- One of four supports on which the plate holder of a laboratory shaker slides.
- They stand on a fixed aluminium plate, 5 mm thick, and are screwed from below.
- The holder's flat underside, anodised aluminium, runs 18 mm above that plate.
- Datum: middle of the orbit. Supports at x ±64, y ±46; the holder's edges lie at ±73 and ±52.
- Motion: a level orbit of 1.5 mm radius at 1,000 rpm, without grease.
- The holder weighs about 0.9 kg loaded. A hand setting a plate down may put 50 N on one support.
- 600 a year.

Sliding dry on anodised aluminium calls for a plastic that needs no grease, so I turn the pad from acetal bar.

It is 8 mm across. The holder's edge is only 6 mm from the pad's centre and comes 1.5 mm nearer in each orbit, so 0.5 mm of cover is left at the worst moment. A 10 mm pad would stick out from under it.

The load is small. A quarter of the weight is 2.2 N on about 43 mm², or 0.05 MPa, at 0.16 m/s. A hand's 50 N gives 1.2 MPa at rest.

The four pads under one holder are turned to 18 mm against the same stop and must match within 0.05 mm, because with four supports one long pad would make the holder rock. An M3 thread, 9 mm deep, enters from the lower end only and leaves the sliding face whole. Both rims have a 0.3 mm chamfer, so no sharp edge scrapes the holder.

The part in OpenSCAD (millimetres):

```openscad
// Thrust pad. The plate holder slides on four of these: its weight and a hand's push go to the fixed plate, and the motor's shaft only drives. The pad's own axis is z, and its lower end stands on the fixed plate at z = 0.

$fn = 96;
eps = 0.01;

PITCH = 0.5;  // ISO 261 coarse thread, M3
DRILL_POINT = 0.3;  // height of a 118 degree point, in diameters
LEAD_IN = 0.3;

// A blind thread along +z from z = 0, with its tap drill's hole and point beyond it.
module tap(m, depth, pitch) {
    d = m - pitch;
    drill_depth = depth + 3 * pitch;
    rotate_extrude()
        polygon([
            [0, -eps],
            [m / 2, -eps],
            [m / 2, depth],
            [d / 2, depth],
            [d / 2, drill_depth],
            [0, drill_depth + DRILL_POINT * d]
        ]);
}

DECK_Z = 70;
SHORT = 125;
SHELF_Z = DECK_Z + SHORT;
PLATE_T = 5;
NEST_Z = 218;
PAD_D = 8;
PAD_H = NEST_Z - SHELF_Z - PLATE_T;

module pad_profile() {
    r = PAD_D / 2;
    polygon([
        [0, 0],
        [r - LEAD_IN, 0],
        [r, LEAD_IN],
        [r, PAD_H - LEAD_IN],
        [r - LEAD_IN, PAD_H],
        [0, PAD_H]
    ]);
}

module pad() {
    difference() {
        rotate_extrude() pad_profile();
        tap(3, 9, PITCH);
    }
}

pad();
```
